The lower end of a turbo pump's motor column needs a closure that also holds the rotor's lower bearing. The rotor runs at 51,000 rpm. Inside is vacuum, outside is air.

Heights in mm count upward from the column's end face, which is 106 across, with a bore of 46 and four screw holes of 5.5 on a circle of 92.

- Bearing: 32 outside, from 10 to 19. Its outer ring must float in two rubber rings of 1.5 cord, which damp the rotor, and may shift by less than 0.1 each way.
- Under it lie a shim and a wave washer, 32 across and together 2.1 high. They press it up with 50 N.
- Motor leads come down the bore and leave through a hole of 9 in the column's wall, centred at 9.
- An earth lead with an M4 screw ends underneath, on the axis. A fan's bracket lies flat there too, under two of the column's screws.

Thirty pumps a year.

The cap has to seal the column and centre a fast bearing in it. It is turned from 6061-T6, with spigot and bearing seat in one chucking, so that they share an axis.

The spigot, 45.96 across, fits the column's bore. It is only 4 high, because the hole for the leads begins at 4.5. Above it the boss narrows to 37, which leaves a gap of 4.5 all round for the leads.

The seat is 32.15 across, so the bearing can shift by 0.075. Two grooves, 34.5 across, squeeze the damping rings by (1.5 - 1.25) / 1.5 = 17%. The seat's floor lies at 7.9, which gives shim and washer their 2.1.

The plate is 6 thick and as wide as the column. A face groove 1.9 deep takes an O-ring of 2.5 cord, squeezed by 24%, inside the four screw holes.

The earth thread sits on the axis, where the metal is 12.4 thick. Its hole goes 8.9 deep and so stays clear of the vacuum.

CAD program (CadQuery, mm):

```python
"""Turbo cap. z counts upward from the pump's inlet flange, so the column's end face lies at z = -194."""

import cadquery as cq

PITCH = {3: 0.5, 4: 0.7, 5: 0.8, 6: 1, 8: 1.25, 10: 1.5, 16: 2}
CLEAR = {3: 3.4, 4: 4.5, 5: 5.5, 6: 6.6, 8: 9, 10: 11}
GROOVE = {1.5: (2.2, 1.1), 2: (2.7, 1.5), 2.5: (3.3, 1.9), 4: (5, 3)}  # face groove for each O-ring cord: width, depth
BASE_NECK = 106
COLUMN_END = -194
CAP_T = 6
COLUMN_CIRCLE = 92
CAP_GROOVE = 54.5
BALL_D = 32
BALL_B = 9
BEARING_ZS = (-112, -184)
BALL_SEAT = BALL_D + 0.15
DAMPER_D, DAMPER_W, DAMPER_ZS = 34.5, 2.1, (2.5, 6.5)
CAP_BOSS, CAP_EARTH = 37, (4, 7.5)  # the motor's leads pass round the boss; thread and depth of the earth screw
WAVE_H = 1.6
SHIM = (25, 31.8, 0.5)
PRELOAD_GAP, CAP_SUMP = WAVE_H + SHIM[2], (24, 1.5)  # under the lower bearing: room for the wave washer on its shim, and a recess
COIL_D = 46
TURBO_END = COLUMN_END - CAP_T


def rod(d, low, high):
    return cq.Workplane("XY", origin=(0, 0, low)).circle(d / 2).extrude(high - low)


def tapped(d, depth, z):
    """A blind thread going up from z, with the core hole running on beyond it."""
    pitch = PITCH[d]
    return rod(d, z, z + depth).union(rod(round(d - pitch, 1), z, z + depth + 2 * pitch))


def face_groove(middle, cord, z):
    """An O-ring groove in the face at height z."""
    width, depth = GROOVE[cord]
    return (
        cq.Workplane("XY", origin=(0, 0, z))
        .circle((middle + width) / 2)
        .circle((middle - width) / 2)
        .extrude(-depth)
    )


top, floor = BEARING_ZS[1] + BALL_B, BEARING_ZS[1] - PRELOAD_GAP
cap = (
    cq.Workplane("XZ")
    .polyline([
        (0, TURBO_END), (BASE_NECK / 2, TURBO_END), (BASE_NECK / 2, COLUMN_END), (COIL_D / 2 - 0.02, COLUMN_END),
        (COIL_D / 2 - 0.02, COLUMN_END + 4), (CAP_BOSS / 2, COLUMN_END + 4), (CAP_BOSS / 2, top),
        (BALL_SEAT / 2, top), (BALL_SEAT / 2, floor), (0, floor),
    ])
    .close()
    .revolve(360, (0, 0, 0), (0, 1, 0))
)
for z in DAMPER_ZS:
    cap = cap.cut(rod(DAMPER_D, BEARING_ZS[1] + z - DAMPER_W / 2, BEARING_ZS[1] + z + DAMPER_W / 2))

column_screws = (
    cq.Workplane("XY", origin=(0, 0, COLUMN_END))
    .polarArray(COLUMN_CIRCLE / 2, 45, 360, 4)
    .circle(CLEAR[5] / 2)
    .extrude(-CAP_T)
)
cap = (
    cap.cut(rod(CAP_SUMP[0], floor - CAP_SUMP[1], floor))
    .cut(face_groove(CAP_GROOVE, 2.5, COLUMN_END))
    .cut(column_screws)
    .cut(tapped(*CAP_EARTH, TURBO_END))
)

result = cap
```
